- Joins a robot arm's turning base to the two side plates of its shoulder.
- Datum: shoulder axis, mid-width; x back, y up, z across.
- Below: a reducer output turning about the upright line x 40. Its 62 mm spigot ends at y −188; eight M4 on a 46 circle, screwed from above; hollow shaft 26, with cables and a sleeve held by two M3 on the same circle. The fixed base ends at y −191; its 4 mm hole for a zero pin lies at x −2, z 32 when the joint is at zero.
- Side plates at z ±38: M5 at −36/−90, −20/−163, 79/−100, 86/−168; 6 mm dowels at −28/−112, 84/−135.
- A 60 mm square motor crosses at 26/−123, turned 12°.
- Above: the upper arm, radius 67.5. Swung fully forward, its front edge lies up to 51 mm under a line that falls 25° to the front from the datum.
- Peak torque: 157 N m about z. Numbers: 60 a year.

The motor has to cross between the side plates, so the saddle is a closed frame about it, 76 mm wide and 112 high. It is milled from 6061-T6: light, stiff, and affordable at this number without a casting pattern.

The floor is 9 mm. A 2 mm recess centres the reducer's spigot and leaves 7 mm under the M4 heads. The window's floor is about 22 mm below the motor, which is room for screw heads and cables. A 56 mm bore through the top bar lets a driver reach all eight screws.

If the dowels alone held the peak torque, 157 N m over their 114 mm spacing would be 1.4 kN each, or 29 MPa on 6 × 8 mm of aluminium.

The top lies at y −78, 10.5 mm under the arm's hub. Its front corner is cut off along a line 55 mm from the axis, which clears the lowered arm by 4 mm. A 4 mm hole takes a pin that sets the base joint to zero.

CAD program (OpenSCAD, mm):

```openscad
// Saddle.

$fn = 96;
eps = 0.01;

LEAD_IN = 0.4;  // chamfer at seats, spigots and journals
PIN_GRIP = 0.02;
SHOULDER_OFFSET = 40;
SHOULDER_Z = 1046;
J2_MAX = 115;

// reducer output
OUT_SHAFT = 26;
OUT_D = 62;
OUT_PCD = 46;
OUT_N = 8;
OUT_CLEAR = 4.5;  // for M4

BELT_2_TEETH = 144;
BELT_2_PULLEY = 60;  // teeth of the driver and of the driven pulley
BELT_PITCH = 3;
BELT_2_LEAN = 12;
PILOT = 2;        // recess for an output
OUTPUT_WALL = 7;  // wall behind it
RUN_GAP = 1;      // gap between links
DOWEL = 6;
DOWEL_L = 16;
BASE_TOP = 855;
TURRET_W = 76;
SHOULDER_R = 67.5;
TURRET_BOTTOM = BASE_TOP + RUN_GAP - SHOULDER_Z;
TURRET_CORNERS = [-2, 72];
TURRET_CORNER_R = 30;
SADDLE_TOP = -78;
TURRET_WINDOW = [[-12, -181], [77, -181], [69, -85], [-12, -85]];
TURRET_WINDOW_R = 10;
SADDLE_RELIEF = -55;
SADDLE_WAY = 56;
EAR_SCREWS = [[-36, -90], [-20, -163], [79, -100], [86, -168]];
EAR_DOWELS = [[-28, -112], [84, -135]];
EAR_M = 5;
ZERO_PIN = 4;
ZERO_AT = [32, -42];

// The distance between the pulleys at which the belt is taut.
BELT_2_CENTRES = (BELT_2_TEETH - BELT_2_PULLEY) * BELT_PITCH / 2;
MOTOR_2_Y = -BELT_2_CENTRES * cos(BELT_2_LEAN);

function bolt_circle(d, n, start) =
    [for (k = [0 : n - 1]) d / 2 * [cos(start + k * 360 / n), sin(start + k * 360 / n)]];

SLEEVE_SCREWS = bolt_circle(OUT_PCD, 2, 0);

// Cylinders between two levels.
module rounds(points, d, z0, z1) {
    for (p = points)
        translate([p[0], p[1], z0])
            cylinder(d = d, h = z1 - z0);
}

// Along the J1 axis: x runs along the part's z, y along its x.
module yaw() {
    translate([SHOULDER_OFFSET, 0, 0])
        rotate([-90, -90, 0])
            children();
}

module turret() {
    hull() {
        circle(SHOULDER_R, $fn = 360);
        for (x = TURRET_CORNERS)
            translate([x, TURRET_BOTTOM + TURRET_CORNER_R])
                circle(TURRET_CORNER_R, $fn = 360);
    }
}

module saddle_profile() {
    difference() {
        intersection() {
            turret();
            translate([-200, -300])
                square([400, SADDLE_TOP + 300]);
        }
        offset(r = TURRET_WINDOW_R)
            offset(delta = -TURRET_WINDOW_R)
                polygon(TURRET_WINDOW);
        // the upper arm passes here at its stop
        rotate(J2_MAX - 90)
            translate([-200, SADDLE_RELIEF])
                square([200, -SADDLE_RELIEF]);
    }
}

// The pilot for the reducer's output, with a lead-in at its mouth, and the holes behind it.
module output_seat() {
    level = TURRET_BOTTOM + PILOT;
    translate([0, 0, TURRET_BOTTOM])
        rotate_extrude()
            polygon([
                [0, -eps],
                [OUT_D / 2 + LEAD_IN, -eps],
                [OUT_D / 2 + LEAD_IN, 0],
                [OUT_D / 2, LEAD_IN],
                [OUT_D / 2, PILOT],
                [0, PILOT]
            ]);
    rounds([[0, 0]], OUT_SHAFT + 2, level - eps, level + OUTPUT_WALL + eps);
    rounds(bolt_circle(OUT_PCD, OUT_N, 180 / OUT_N), OUT_CLEAR, level - eps, level + OUTPUT_WALL + eps);
}

module core_holes(screws, dowels, m, width) {
    for (side = [0, 1])
        mirror([0, 0, side]) {
            rounds(screws, m, width / 2 - m - 6, width / 2 + eps);
            rounds(dowels, DOWEL - PIN_GRIP, width / 2 - DOWEL_L / 2 - 1, width / 2 + eps);
        }
}

difference() {
    linear_extrude(height = TURRET_W, center = true)
        saddle_profile();
    yaw() {
        rounds([ZERO_AT], ZERO_PIN, TURRET_BOTTOM - eps, MOTOR_2_Y);
        output_seat();
        rounds(SLEEVE_SCREWS, 3, TURRET_BOTTOM - eps, MOTOR_2_Y);
        rounds([[0, 0]], SADDLE_WAY, MOTOR_2_Y, SADDLE_TOP + eps);  // way for the driver
    }
    core_holes(EAR_SCREWS, EAR_DOWELS, EAR_M, TURRET_W);
}
```
